Inside the hollow front axle of a transfer cart, three die springs stand in a row, 80 mm apart, between two webs 70 mm apart. Each spring is 62 mm across with a 38 mm bore, and each is held down by a central shoulder screw with an M12 thread 18 mm long. The part wanted here is the floor they stand on. At full tilt the three press on it with 43 kN, the hardest with 16.2 kN. The axle's sloping bottom plate lies 73 mm below the springs' feet at the middle spring and rises toward one end at 25.8°. The cart is made 60 times a year and has two such rows.

The floor bridges a short gap, so a flat bar between the webs does the job. I laser-cut it from 15 mm S355, 70 mm wide to fill the gap and 236 mm long, which puts 7 mm beyond the outer springs.

The slope limits it: at the high end only 16 mm is free under the springs' feet, and the plate uses 15. Across the 70 mm span the hardest spring bends its 80 mm share of the plate to about 56 MPa, allowing for the hole.

The three M12 holes are tapped right through. That gives 15 mm of thread, more than one diameter, and the screw's last 3 mm come out below. Both long edges are welded to the webs, and 43 kN over 472 mm of weld is only 91 N/mm.

The model, in CadQuery:

```python
"""Spring seat. Its underside lies on z = 0, and the springs' feet stand on z = 15."""

import cadquery as cq

ROCKER_BOX = 100
WEB_T = 15
SPRING_ROW = (-80, 0, 80)
SPRING_SEAT = (236, 15)
CAGE_SCREW = (16, 90, 12, 18)  # ISO 7379: shoulder and thread

seat = (
    cq.Workplane("XY")
    .rect(SPRING_SEAT[0], ROCKER_BOX - 2 * WEB_T)
    .extrude(SPRING_SEAT[1])
    .pushPoints([(x, 0) for x in SPRING_ROW])
    .circle(CAGE_SCREW[2] / 2)
    .cutThruAll()
)

result = seat
```
